An encoder body riding on a motor shaft must be kept from turning, yet follow the shaft 0.5 mm either way along its axis and 0.2 mm off centre, without play. From the body's front face, its two flats lie 26.3 mm either side of the axis, each with an M3 hole 3 mm back; the motor's face is 11.3 mm in front, with two M3 holes on a 63 mm circle, square to the flats, and the fitter needs 20 degrees of adjustment there. Between them, from 2 to 9.5 mm in front, a clamp turns whose screw head reaches 13.9 mm from the axis. Drag on the body is 0.03 N m. Make it for damp air and 20,000 encoders a year.

Zero play rules out pins and slides, so one piece of sheet does it all: 0.3 mm stainless 301 spring strip, made in a progressive die.

A flat ring, 46 mm outside, lies 5.2 mm in front of the body. Two lugs bend back from it to the flats, and two legs, square to them, run forward to the feet. The ring bends for axial movement but is stiff in its own plane, while lugs and legs lean for the offset. Its 29 mm bore clears the screw head by 0.6 mm. A window through each lug's bend eases the lug at its screw.

Bends have inside radii of 1.2 and 2 mm, at least four thicknesses, so the hard strip does not crack.

Curved slots, 3.2 mm wide, give 26 degrees of adjustment. They weaken the feet: with the screws at the very ends and the full offset, stress is estimated at about 1,200 MPa, and a foot may take a small set.

The part in CadQuery (millimetres):

```python
"""Stator coupling."""

from math import cos, radians, sin
import cadquery as cq

FLAT_Y = 26.3
LUG_SCREW_Z = 3
SHEET, FOOT_Z, RING_Z, ARM_W = 0.3, -11.3, -5.5, 10
RING_D, RING_BORE, LUG_END_Z, LUG_CORNER_R = 46, 29, 5.7, 2
WINDOW_W, WINDOW_Y, WINDOW_Z = 3.2, 23.5, -2  # a window through each lug's bend eases it at the screw
FOOT_IN, FOOT_OUT, FOOT_W, FOOT_CHAMFER, NECK_R = 28.4, 34.1, 19.6, 1.8, 1
ARM_BEND_R, FOOT_BEND_R = 2, 1.2
SLOT_PCD, SLOT_W, SLOT_ARC = 63, 3.2, 26  # M3 screws on the motor's 63 mm circle


def polar(r, angle):
    return r * cos(radians(angle)), r * sin(radians(angle))


def is_neck(edge):
    """Inner corners where the arms meet the ring and the feet."""
    x, y = abs(edge.Center().x), abs(edge.Center().y)
    return abs(y - ARM_W / 2) < 0.1 or abs(x - ARM_W / 2) < 0.1 and y < RING_D / 2


def coupling_plan():
    """Ring, arms and slotted feet, seen along the shaft."""
    base = cq.Workplane("XY", origin=(0, 0, FOOT_Z))
    height = -FOOT_Z
    foot_x = (FOOT_IN + FOOT_OUT) / 2
    plan = (
        base.circle(RING_D / 2).extrude(height)
        .union(base.rect(2 * FOOT_OUT, ARM_W).extrude(height))
        .union(base.rect(ARM_W, RING_D + 2).extrude(height))
        .union(base.pushPoints([(-foot_x, 0), (foot_x, 0)]).rect(FOOT_OUT - FOOT_IN, FOOT_W).extrude(height))
    )
    plan = plan.faces("<X or >X").edges("|Z").chamfer(FOOT_CHAMFER)
    plan = plan.edges("|Z").filter(is_neck).fillet(NECK_R)
    plan = plan.cut(base.circle(RING_BORE / 2).extrude(height))

    inner, outer, end = (SLOT_PCD - SLOT_W) / 2, (SLOT_PCD + SLOT_W) / 2, SLOT_ARC / 2
    slot = (
        base.moveTo(*polar(inner, -end))
        .threePointArc(polar(inner, 0), polar(inner, end))
        .tangentArcPoint(polar(outer, end), relative=False)
        .threePointArc(polar(outer, 0), polar(outer, -end))
        .tangentArcPoint(polar(inner, -end), relative=False)
        .close()
        .extrude(height)
    )
    return plan.cut(slot).cut(slot.mirror("YZ"))


ring_top, leg = RING_Z + SHEET, FLAT_Y + SHEET

# side view of the two legs and their feet
side = (
    cq.Workplane("XZ")
    .polyline([(0, RING_Z), (FLAT_Y, RING_Z), (FLAT_Y, FOOT_Z), (FOOT_OUT, FOOT_Z), (FOOT_OUT, FOOT_Z + SHEET),
               (leg, FOOT_Z + SHEET), (leg, ring_top), (0, ring_top)])
    .close()
    .extrude(FOOT_OUT, both=True)
)
for (x, z), r in (((FLAT_Y, RING_Z), ARM_BEND_R), ((leg, ring_top), ARM_BEND_R + SHEET),
                  ((leg, FOOT_Z + SHEET), FOOT_BEND_R), ((FLAT_Y, FOOT_Z), FOOT_BEND_R + SHEET)):
    side = side.edges(cq.selectors.NearestToPointSelector((x, 0, z))).fillet(r)
coupling = side.union(side.mirror("YZ")).intersect(coupling_plan())

# the two lugs, bent back over the body's flats
lug = (
    cq.Workplane("YZ")
    .polyline([(RING_D / 2, RING_Z), (leg, RING_Z), (leg, LUG_END_Z), (FLAT_Y, LUG_END_Z), (FLAT_Y, ring_top),
               (RING_D / 2, ring_top)])
    .close()
    .extrude(ARM_W / 2, both=True)
)
for (y, z), r in (((FLAT_Y, ring_top), ARM_BEND_R), ((leg, RING_Z), ARM_BEND_R + SHEET)):
    lug = lug.edges(cq.selectors.NearestToPointSelector((0, y, z))).fillet(r)
lug = lug.faces(">Z").edges("|Y").fillet(LUG_CORNER_R)
coupling = coupling.union(lug).union(lug.mirror("XZ"))
coupling = coupling.cut(
    cq.Workplane("XZ", origin=(0, 0, LUG_SCREW_Z)).circle(SLOT_W / 2).extrude(FOOT_OUT, both=True)
)

# windows through the lugs' bends
window_mid = WINDOW_Y + ARM_W / 2
coupling = coupling.cut(
    cq.Workplane("XY", origin=(0, 0, RING_Z))
    .pushPoints([(0, window_mid), (0, -window_mid)])
    .slot2D(ARM_W + WINDOW_W, WINDOW_W, 90)
    .extrude(WINDOW_Z - RING_Z)
)
coupling = coupling.cut(
    cq.Workplane("XZ", origin=(0, 0, WINDOW_Z)).circle(WINDOW_W / 2).extrude(FOOT_OUT, both=True)
)

result = coupling
```
